Design one fitting for two jobs in the lid of a stirred culture vessel: joining a 3.2 mm bore hose above to an 8 mm gas pipe below, and joining the same hose to a 10 mm feed tube. The lid is 16 mm thick with a plain 10 mm hole, bevelled to 10.8 mm underneath, and pipe or tube is joined to the fitting for good, square to the lid and centred on the hole. Up to 10 L/min of gas passes at up to 0.5 bar, a baffle cage on the tubes can push sideways with 6.3 N at 142 mm below the lid's underside, everything is steamed at 121 °C, and the yearly need is 600.

Two tube sizes could mean two fittings. A stepped socket in the collar makes it one: 10.1 mm wide for the first 1 mm, then 8.1 mm for another 1 mm. Each step centres and squares its tube for TIG welding, so the material is weldable 316, turned from bar.

The 13 mm collar leaves 1.45 mm of wall round the wider step, and 1.05 mm at its chamfered edge. It bears on the lid's underside, and an M10 x 1 thread takes a thin nut on top. An O-ring 8.5 x 1 on the shank is squeezed 25% in the 10 mm hole.

The barb has a 4.2 mm crest for the 3.2 mm hose. Its 2.5 mm bore is the tightest gas passage: 10 L/min / 4.9 mm² = 34 m/s, a dynamic pressure of only 0.7 kPa.

The shank is weakest at the O-ring groove. The whole side force there gives 6.3 × 145 / 60 = 15 MPa.

The model, in OpenSCAD:

```openscad
// Barb adapter. Takes the sparger's pipe or the feed tube.

$fn = 96;

LID_T = 16;
SMALL_D = 10;  // the lid's hole, and the M10 x 1 thread
COLLAR_D = 13;
COLLAR_T = 3;
PLAY = 0.05;
SMALL_RING = 8.5;
SMALL_RING_Z = 3.15;
SMALL_GROOVE = 1.5;
// the collars centre and square the tubes that are welded in
PIPE_SOCKET = 2;
FEED_SOCKET = 1;
SOCKET_PLAY = 0.1;
NUT_T = 5;
STUD_TOP = LID_T + NUT_T + 1;
BARB_STEM = 3.7;
BARB_CREST = 4.2;
BARB_BORE = 2.5;
BARB_TOP = 35;
PIPE_D = 8;
FEED_D = 10;
EPS = 0.01;

// The modules below draw half profiles: x is the radius, y is the height.

// A diameter from z0 to z1, with chamfers at its low and high end.
module step(d, z0, z1, low = 0, high = 0) {
    polygon([
        [0, z0],
        [d / 2 - low, z0],
        [d / 2, z0 + low],
        [d / 2, z1 - high],
        [d / 2 - high, z1],
        [0, z1]
    ]);
}

// A bore from z0 to z1.
module bore(d, z0, z1) {
    translate([-EPS, z0])
        square([d / 2 + EPS, z1 - z0]);
}

module groove(root, z0, z1) {
    translate([root / 2, z0])
        square([root / 2, z1 - z0]);
}

module barb(root, tip, stem = BARB_STEM, crest = BARB_CREST) {
    polygon([
        [0, root],
        [(stem + 0.9) / 2, root],
        [stem / 2, tip - 7.6],
        [stem / 2, tip - 4.6],
        [crest / 2, tip - 4],
        [(stem - 0.2) / 2, tip],
        [0, tip]
    ]);
}

// Collar, sealed shank and M10 x 1 thread; it enters the lid from below.
module small_adapter(top) {
    difference() {
        union() {
            step(COLLAR_D, -COLLAR_T, 0, low = 0.4);
            step(SMALL_D - PLAY, 0, LID_T - 1);
            step(SMALL_D, LID_T - 1, top, high = 0.6);
        }
        groove(SMALL_RING, SMALL_RING_Z - SMALL_GROOVE / 2, SMALL_RING_Z + SMALL_GROOVE / 2);
        groove(8.6, LID_T - 3, LID_T - 1);
    }
}

module tube_socket(d = PIPE_D, depth = PIPE_SOCKET) {
    bore(d + SOCKET_PLAY, -COLLAR_T - EPS, depth - COLLAR_T);
}

rotate_extrude()
    difference() {
        union() {
            small_adapter(STUD_TOP);
            barb(STUD_TOP, BARB_TOP);
        }
        bore(BARB_BORE, -COLLAR_T - EPS, BARB_TOP + EPS);
        tube_socket();
        tube_socket(FEED_D, FEED_SOCKET);
    }
```
